- Right end of a fixed drum about which a lamp head tilts. Cooling air and four cables, two of 6 mm, one of 5 mm and one of 2.5 mm, pass through its middle. Datum: tilt axis and the drum's end face, outward positive, mm.
- Bearing 60 x 78 x 10 from 1 to 11, carrying the head: 240 N radial, 100 N axial.
- Encoder ring, bore 58, 2 thick, its inner face at 23.
- The head's arm turns 1 mm off the end face, over the whole flange. Only about the axis does it leave room, out to 58.
- Drum base: its end face lies at -12, with M5 threads 22 to each side and 32 below the axis, and a 4 mm dowel 33 below it, standing out 7.
- Drum skin: 103 mm inside, held by M3 screws at front and rear, at -6.
- Two threaded 5 mm position switches, flush with the end face, at radius 46: 11.5° and 165.5° up from the rear.
- Clean indoor air. 150 a year.

Nearly every surface here is round and shares one axis, and bearing and encoder both need it true. So the disc is turned from 6061 bar, and the off-centre holes follow on the mill and in a jig.

The flange is 103 mm across to fit the skin, and 12 mm thick. That takes counterbored M5 heads and leaves width for M3 threads in the rim.

One dowel and two 5.5 mm screw holes don't fully place the disc. It can still turn 0.65° about the dowel, which moves the bearing's axis almost 0.4 mm to either side. So both ends of the drum must lie in one long V-block, on their 103 mm rims, while the M5 screws are tightened.

The spigot steps down outward, so each part slides on freely to its own shoulder. A 65 mm collar, 1 mm high, holds the bearing's inner ring off the flange. The journal is 60.02 mm for a light press fit, followed by 59.96 mm to slide over. At 23 mm a shoulder locates the encoder ring on a 57.96 mm seat.

The bore is 50 mm, as wide as the encoder seat allows with 4 mm of wall left. The cables take about 4% of its area, and the rest is free for air. Its edges are chamfered by 1 mm so that they don't cut the cables.

CAD program (OpenSCAD, mm):

```openscad
// Duct disc. X is the tilt axis and points outward, Y to the rear, Z up; the drum's end face, the brief's datum, lies at x = 67.

$fn = 96;
eps = 0.01;

LEAN_BACK = 15;  // ends of the tilt, from upright
STOW = 128;
DRUM_D = 106;
DRUM_X = [-109, 67];
SKIN_T = 1.5;
DISC_T = 12;
BEARING = [60, 78, 10];  // thin section 61812
JOURNAL_D = 60.02;
SLIDE_D = 59.96;
COLLAR_D = 65;
BASE_Z = [-38, -26];
BASE_SCREW_Y = 22;
LIMIT_R = 46;
LIMIT_PAST = [7, 4];
LIMIT_D = 5;
RING = [80, 2];
RING_BORE = 58;
READER_H = 8;
SLIP = 0.04;  // what a seat is under the bore that slides on it
PITCH = 0.5;  // M3
CORE = 2.5;   // M3
CLEAR = 5.5;  // M5
DOWEL = [4, 16];
DOWEL_DEPTH = [11, 9];
COUNTERBORE = [9.5, 5.5];  // M5
SKIN_THREAD = 7;
SIDES = [-1, 1];

DISC_D = DRUM_D - 2 * SKIN_T;
BASE_X = DRUM_X[1] - DISC_T;
BASE_MID = (BASE_Z[0] + BASE_Z[1]) / 2;
DUCT_X = DRUM_X[1] + 1 + BEARING[2] + 3;  // the floor of the hollow in the head's arm
RIGHT_END = DUCT_X + READER_H + RING[1] + 2;
DUCT_BORE = 50;

// A plain hole going down from z = 0, to be subtracted.
module bore(d, depth) {
    translate([0, 0, -depth])
        cylinder(d = d, h = depth + eps);
}

// A blind metric thread with the drilled hole beyond it, to be subtracted.
module tapped(d, depth) {
    bore(d, depth);
    bore(CORE, depth + 3 * PITCH);
}

// A disc's outside as [radius, x], from its rim over the collar and the bearing's journal to its end.
function spigot(face, end) =
    let (
        journal = JOURNAL_D / 2,
        r = SLIDE_D / 2,
        past = face + 1 + BEARING[2],
        ring_seat = (RING_BORE - SLIP) / 2,
        shoulder = DUCT_X + READER_H + 1
    ) [
        [DISC_D / 2, face],
        [COLLAR_D / 2, face],
        [COLLAR_D / 2, face + 1],
        [journal, face + 1],
        [journal, past],
        [r, past + 1],
        [r, shoulder],
        [ring_seat, shoulder],
        [ring_seat, end - 0.5],
        [ring_seat - 0.5, end]
    ];

// The duct's bore, from the spigot's end inward.
function inside(r) = [
    [r + 1, RIGHT_END],
    [r, RIGHT_END - 1],
    [r, BASE_X + 1],
    [r + 1, BASE_X]
];

module turned_disc() {
    rotate_extrude($fn = 240)
        polygon(concat(
            [[DISC_D / 2, BASE_X]],
            spigot(DRUM_X[1], RIGHT_END),
            inside(DUCT_BORE / 2)
        ));
}

module disc_screws() {
    for (sy = SIDES)
        translate([sy * BASE_SCREW_Y, BASE_MID, DRUM_X[1]]) {
            bore(CLEAR, DISC_T + eps);
            bore(COUNTERBORE[0], COUNTERBORE[1]);
        }
}

module disc_dowel() {
    translate([0, BASE_MID - 1, BASE_X])
        rotate([180, 0, 0])
            bore(DOWEL[0] + 0.02, DOWEL_DEPTH[1]);
}

module skin_threads() {
    for (sy = SIDES)
        translate([sy * DISC_D / 2, 0, DRUM_X[1] - DISC_T / 2])
            rotate([0, sy * 90, 0])
                tapped(3, SKIN_THREAD);
}

module limits() {
    for (i = [0, 1]) {
        a = 90 + SIDES[i] * ((STOW + LEAN_BACK) / 2 + LIMIT_PAST[i]);
        translate([LIMIT_R * cos(a), LIMIT_R * sin(a), DRUM_X[1]])
            bore(LIMIT_D, DISC_T + 1);
    }
}

// Drawn along z, then laid on the tilt axis: x to Y, y to Z, z to X.
rotate([90, 0, 90])
    difference() {
        turned_disc();
        disc_screws();
        disc_dowel();
        skin_threads();
        limits();
    }
```
